- Carries the pilot's fixed camera above the front rail of an underwater vehicle. The crew points the camera to one side or the other, then locks it.
- It has to come off quickly, because the electronics are drawn out past it.
- Datum: the rail's top face. The rail is 30 mm high and 35 mm deep, with an upright 8.2 mm hole right through. An M8 lock nut, 9.2 mm high, fits underneath.
- The camera's line of sight lies 96 mm above the datum. Its flat foot, 32 mm below that line, is 24 mm deep and has an M8 thread 14 mm deep.
- Camera and plug weigh 0.47 kg; a snatch of 3 g acts in any direction.
- Sea water to 2,000 m.
- 12 a year.

One nut should both lock the aim and free the camera, so I make a round post with a stud at each end, turned from 316 bar.

The height follows from the camera: 96 − 32 = 64 mm from rail to foot. The column is 24 mm in diameter, as wide as the foot is deep. At the bottom it spreads into a flange 32 mm across and 8 thick, which sits inside the rail's 35 mm and steadies the post.

The lower stud is 42 mm long, so 12 mm stand out below the rail for the lock nut. Only its last 15 mm are threaded; the plain 8 mm shank above them fits the hole. The upper stud enters the camera by 12 of its 14 mm, with a relief at its root so that the foot seats flat. Screwed in dry, it could work loose there, because undoing the lock nut drags the post round the way that unscrews it from the camera. So the upper stud goes in with medium-strength thread locker, and the crew holds the camera while the nut turns.

The lower stud, 8 mm across, is bent most. At 3 g, 14 N act 96 mm above the rail, and the post's own 0.26 kg adds 7.6 N at 30 mm, which together makes 31 MPa even without the flange's help.

CAD program (FreeCAD, mm):

```python
"""Camera post."""

import FreeCAD as App
import Part
from FreeCAD import Vector

END_RAIL_Z = 267
END_RAIL_H = 30
PILOT_CAMERA_Z = 378
PILOT_CAMERA_R = 28


def half_section(points):
    """The section of a turned piece from (radius, z), or (radius, z, chamfer)."""
    corners = []
    for before, here, after in zip(points[-1:] + points, points, points[1:] + points[:1]):
        at = Vector(here[0], 0, here[1])
        if len(here) > 2:
            for other in (before, after):
                corners.append(at + (Vector(other[0], 0, other[1]) - at).normalize() * here[2])
        else:
            corners.append(at)
    return Part.Face(Part.makePolygon(corners + corners[:1]))


CAMERA_POST_L = PILOT_CAMERA_Z - PILOT_CAMERA_R - 4 - END_RAIL_Z - END_RAIL_H / 2
CAMERA_STUD = END_RAIL_H + 12     # a nut under the rail locks the camera where it is aimed

post = half_section([
    (0, -CAMERA_STUD),
    (4, -CAMERA_STUD, 0.8),
    (4, 0),
    (16, 0, 0.5),
    (16, 8, 1),
    (12, 8),
    (12, CAMERA_POST_L, 0.5),
    (3.1, CAMERA_POST_L),     # relief of the upper stud, which goes into the camera with thread locker
    (3.1, CAMERA_POST_L + 2.5),
    (4, CAMERA_POST_L + 2.5),
    (4, CAMERA_POST_L + 12, 0.8),
    (0, CAMERA_POST_L + 12),
]).revolve(Vector(0, 0, 0), Vector(0, 0, 1), 360)

result = post
Part.show(result)
```
